Left panel of a radio-controlled glider of 1,400 mm span. x runs from the centre plane, y aft from the nose, z up from the root's underside.

- Root: slides into a flat-bottomed slot, y 243 to 445, 24 high. A pylon fills the first 11 mm behind y 398.
- Spars: 6 mm tubes at y 273.5 and 324, z 8, reaching x 410 and 460. Glued strips 12 × 4 close them in.
- Anchor plate, flush: x 8 to 34, y 283.5 to 363.5, 2 thick, open from x 20 outward between y 302.5 and 344.5 for the plugs.
- Two M3 wing bolts from below, on the centre plane at y 290 and 357. Round them the bosses of this plate and the right panel's reach z 4, 13 wide and as far as x 14, and z 7 where they hold the inserts, 8.4 across.
- Flap x 45 to 261, aileron x 263 to 535, on a line from y 391.5, z 3.8, swept aft 1°. Hinge leaves 11 × 10.5 × 0.9 at x 70, 153, 236, 301, 400, 498.
- Two servos lie flat, 12.2 deep, arms at x 133 and 381, 42 and 48.5 ahead of that line. Their leads, 3.3 × 1.1 with plugs 7.8 × 2.5 × 14, run to the root.
- Lift: 20 N.
- 20,000 a year, flown outdoors.

The tubes take the root bending, so the panel itself can be light bead foam that holds the shape and passes lift into them.

The flat underside suits both slot and mould. Spar channels, servo pockets and lead groove all open downward and draw out with the tool. Only the hinge slits, 1.0 mm for 0.9 mm leaves, need a slide.

The chord stays near 202 mm to x 200, then tapers, and the tip sweeps back and rises 32 mm. The aileron's servo pocket leaves about 4 mm of foam above the ears, still more than the 3 mm our moulds fill. For the same reason the trailing edge is 3.2 mm.

The lead stands on edge in a groove 2.2 mm wide and 9.3 mm deep, so it cuts little of the underside. At the root the groove widens to 10 mm so that a plug can pass. Beyond x 460 the foam carries the lift alone, which needs a load test.

The part in CadQuery (millimetres):

```python
"""Left wing."""

import cadquery as cq

DRAFT = 1  # degrees, on the servo pockets
BOLTS = (290, 357)
WING = [  # x, leading edge, trailing edge, thickness, rise of the underside
    (0, 243, 445, 24, 0), (100, 243, 445, 24, 0), (200, 245, 445, 23.5, 0), (300, 249, 445, 23, 0), (400, 256, 444, 21.5, 0), (500, 268, 443, 19, 0),
    (550, 280, 443, 17.5, 0), (600, 303, 444, 15, 3), (640, 333, 449, 12, 10), (670, 368, 459, 9, 19), (690, 410, 474, 6, 27), (700, 456, 482, 4.5, 32)]
AEROFOIL = [(0.9, 0.28), (0.75, 0.53), (0.6, 0.77), (0.45, 0.94), (0.3, 1), (0.17, 0.92), (0.08, 0.73), (0.03, 0.53), (0.007, 0.37),
            (0, 0.25), (0.007, 0.15), (0.03, 0.06), (0.07, 0.012), (0.11, 0)]  # shares of chord and thickness
EDGE = 3.2  # trailing edges as thin as foam fills
HINGE_Y, HINGE_Z, HINGE_SWEEP = 391.5, 3.8, 1
FLAP, AILERON, END_GAP = (45, 261), (263, 535), 1.5
FLAP_HINGES, AILERON_HINGES = (70, 153, 236), (301, 400, 498)  # the middle ones take the push of the horns
FLAP_HORN, AILERON_HORN = 135, 383
FLAP_SERVO, AILERON_SERVO, LEAD_GROOVE = -42, -48.5, -57.5  # from the hinge line
GROOVE_W, GROOVE_DEPTH = 2.2, 9.3
PLUG_WAY = (38, 10, 11)  # length, width, depth: at the root the groove lets a servo plug pass above the anchor plate
SPAR_D = 6
SPAR_Z = 8
FRONT_SPAR = dict(y=273.5, start=0.2, end=420, length=820)
REAR_SPAR = dict(y=324, start=35, end=470, length=920)
COVER_W, COVER_T = 12, 4
ROOT_NOTCH = (11, 398)  # x, y: the pylon's web and duct pass here
ANCHOR_X, ANCHOR_L, ANCHOR_T, TAB_W = (8, 34), 80, 2, 13
FILL_MARK = (590, 395, 20)  # x, y, diameter
VENT_PIPS, PIP_D, PIP_H = [(637, 360), (654, 391), (632, 421), (669, 426), (647, 444)], 2.5, 0.5
SERVO = dict(length=22.8, width=12.2, ears=32.3, ear_t=2.5, up=6.8, down=15.9, axis=6.1,
             collar=11.6, collar_h=4, gear=5.6, lead=-11.9)  # 9 g micro servo
ARM_PLANE = 14.25
Z_BEND = 2.1
LEAF_W, LEAF_L, LEAF_T, KNUCKLE, HINGE_GAP = 11, 10.5, 0.9, 2.4, 0.2


def row_at(rows, t):
    """The row at t, on smooth curves through the rows that never overshoot them."""
    knots = [r[0] for r in rows]
    rates = [[(v - u) / (t1 - t0) for u, v in zip(a[1:], b[1:])] for a, b, t0, t1 in zip(rows, rows[1:], knots, knots[1:])]
    slopes = [rates[0], *([2 * p * q / (p + q) if p * q > 0 else 0 for p, q in zip(a, b)] for a, b in zip(rates, rates[1:])), rates[-1]]
    k = min(max(sum(t > v for v in knots) - 1, 0), len(rows) - 2)
    h = knots[k + 1] - knots[k]
    f = (t - knots[k]) / h
    return (t, *((1 + 2 * f) * (1 - f) ** 2 * a + f * (1 - f) ** 2 * h * p + f * f * (3 - 2 * f) * b + f * f * (f - 1) * h * q
                 for a, b, p, q in zip(rows[k][1:], rows[k + 1][1:], slopes[k], slopes[k + 1])))


def steps(first, last, count, crowd=1.0):
    """Stations from first to last, crowded toward the first by a power."""
    return [first + (last - first) * (k / (count - 1)) ** crowd for k in range(count)]


def aerofoil(x, lead, trail, thick, z):
    """A flat-bottomed section with a blunt trailing edge."""
    points = [(trail, z + EDGE), *((lead + (trail - lead) * c, z + max(thick * t, EDGE * (1.1 if c > 0.5 else 0))) for c, t in AEROFOIL)]
    return (
        cq.Workplane("YZ", origin=(x, 0, 0))
        .spline(points, parameters=[float(k) for k in range(len(points))])
        .lineTo(trail, z)
        .close()
        .val()
    )


def wing_skin():
    stations = steps(WING[-1][0], WING[0][0], 30, 1.9)[::-1]
    return cq.Workplane(obj=cq.Solid.makeLoft([aerofoil(*row_at(WING, x)) for x in stations]))


def span_box(x, y, z):
    """A box between two values on each axis."""
    return cq.Workplane("XY", origin=(x[0], y[0], z[0])).box(x[1] - x[0], y[1] - y[0], z[1] - z[0], centered=False)


def on_hinge_line(body):
    """Moves a body from the hinge line's frame, x along the hinge and y aft, to its place in the wing."""
    return body.rotate((0, 0, 0), (0, 0, 1), HINGE_SWEEP).translate((0, HINGE_Y, HINGE_Z))


def servo_pocket(servo_y, play=0.3):
    """The outline of a servo that lies on its side, with the well for its arm and the way to the lead's groove: x along its output, from the ears, and y aft from its axis."""
    s, aft = SERVO, SERVO["length"] - SERVO["axis"]
    pocket = cq.Sketch()
    for x0, x1, y0, y1 in ((-s["down"], s["up"], -s["axis"], aft),
                           (0, s["ear_t"], (aft - s["axis"] - s["ears"]) / 2, (aft - s["axis"] + s["ears"]) / 2),
                           (s["up"], s["up"] + s["collar_h"], -s["axis"], s["collar"] / 2 + s["gear"] * 0.7),
                           (s["up"] + s["collar_h"], ARM_PLANE + 3.5, -10, 10)):
        pocket = pocket.push([((x0 + x1) / 2, (y0 + y1) / 2)]).rect(x1 - x0 + 2 * play, y1 - y0 + 2 * play)
    reach = servo_y - LEAD_GROOVE
    return pocket.push([(s["lead"] - 0.9, -reach / 2)]).rect(6.8, reach + GROOVE_W).reset().clean()


def hinge_slits(places):
    """For each hinge the slit of one leaf, forward of the axis."""
    return [span_box((x - LEAF_W / 2 - 0.2, x + LEAF_W / 2 + 0.2), (-LEAF_L - 0.3, 1), (-LEAF_T / 2 - 0.05, LEAF_T / 2 + 0.05)) for x in places]


def knuckle_notches(places):
    r = KNUCKLE / 2 + 0.2
    return [span_box((x - LEAF_W / 2 - 0.2, x + LEAF_W / 2 + 0.2), (-r, r), (-20, 20)) for x in places]


def wing_pockets():
    """All that is sunk into the underside of the left panel."""
    end = AILERON_HORN - Z_BEND - ARM_PLANE + SERVO["lead"]
    pockets = span_box((-5, end), (LEAD_GROOVE - GROOVE_W / 2, LEAD_GROOVE + GROOVE_W / 2), (-HINGE_Z - 0.5, GROOVE_DEPTH - HINGE_Z))
    length, width, depth = PLUG_WAY
    pockets = pockets.union(
        span_box((-5, length), (LEAD_GROOVE - GROOVE_W / 2, LEAD_GROOVE - GROOVE_W / 2 + width), (-HINGE_Z - 0.5, depth - HINGE_Z)))
    for station, servo_y in ((FLAP_HORN, FLAP_SERVO), (AILERON_HORN, AILERON_SERVO)):
        pockets = pockets.union(
            cq.Workplane("XY", origin=(station - Z_BEND - ARM_PLANE, servo_y, -HINGE_Z - 0.5))
            .placeSketch(servo_pocket(servo_y))
            .extrude(SERVO["width"] + 0.5, taper=DRAFT)
        )
    pockets = on_hinge_line(pockets)

    r = SPAR_D / 2 + 0.1
    for spar in (FRONT_SPAR, REAR_SPAR):
        y = spar["y"]
        pockets = pockets.union(
            cq.Workplane("YZ", origin=(-2, y, SPAR_Z))
            .moveTo(r, 0)
            .threePointArc((0, r), (-r, 0))
            .lineTo(-r, -SPAR_Z - 0.5)
            .lineTo(r, -SPAR_Z - 0.5)
            .close()
            .extrude(spar["length"] / 2 + 2.1)
        )
        pockets = pockets.union(
            span_box((spar["start"] - 3, spar["end"] + 1.5), (y - COVER_W / 2 - 0.1, y + COVER_W / 2 + 0.1), (-0.5, COVER_T)))
    middle = sum(BOLTS) / 2
    pockets = pockets.union(
        span_box((ANCHOR_X[0] - 0.2, ANCHOR_X[1] + 0.2), (middle - ANCHOR_L / 2 - 0.2, middle + ANCHOR_L / 2 + 0.2), (-0.5, ANCHOR_T)))
    for y in BOLTS:
        pockets = pockets.union(span_box((-2, 15), (y - TAB_W / 2 - 0.2, y + TAB_W / 2 + 0.2), (-0.5, 2 * ANCHOR_T + 0.2)))
        pockets = pockets.union(span_box((-2, 5), (y - 4.6, y + 4.6), (-0.5, 9)))
    return pockets


def underside(x, y):
    """The plane that touches the wing's underside there, facing out."""
    slope = (row_at(WING, x + 1)[4] - row_at(WING, x - 1)[4]) / 2
    return cq.Workplane(cq.Plane((x, y, row_at(WING, x)[4]), (1, 0, slope), (slope, 0, -1)))


def wing_blank():
    """The left panel before its pockets: cut back for flap, aileron and pylon."""
    x, y, d = FILL_MARK
    gap = span_box((FLAP[0] - END_GAP, AILERON[1] + END_GAP), (-HINGE_GAP, 90), (-20, 30))
    for notch in knuckle_notches(FLAP_HINGES + AILERON_HINGES):
        gap = gap.union(notch)
    panel = (
        wing_skin()
        .cut(on_hinge_line(gap))
        .cut(span_box((-1, ROOT_NOTCH[0] + 0.2), (ROOT_NOTCH[1] - 0.3, 460), (-5, 30)))
    )
    # mark of the mould's fill gun
    panel = panel.cut(underside(x, y).workplane(offset=-0.7).circle(d / 2).circle(d / 2 - 1.5).extrude(3))
    for pip in VENT_PIPS:  # left by its steam vents
        outline = underside(*pip).workplane(offset=PIP_H).circle(PIP_D / 2).val()
        panel = panel.union(cq.Workplane(obj=cq.Solid.extrudeLinear(outline, [], cq.Vector(0, 0, 3 * PIP_H))))
    return panel


def make_left_wing():
    wing = wing_blank().cut(wing_pockets())
    for slit in hinge_slits(FLAP_HINGES + AILERON_HINGES):
        wing = wing.cut(on_hinge_line(slit))
    return wing


result = make_left_wing()
```
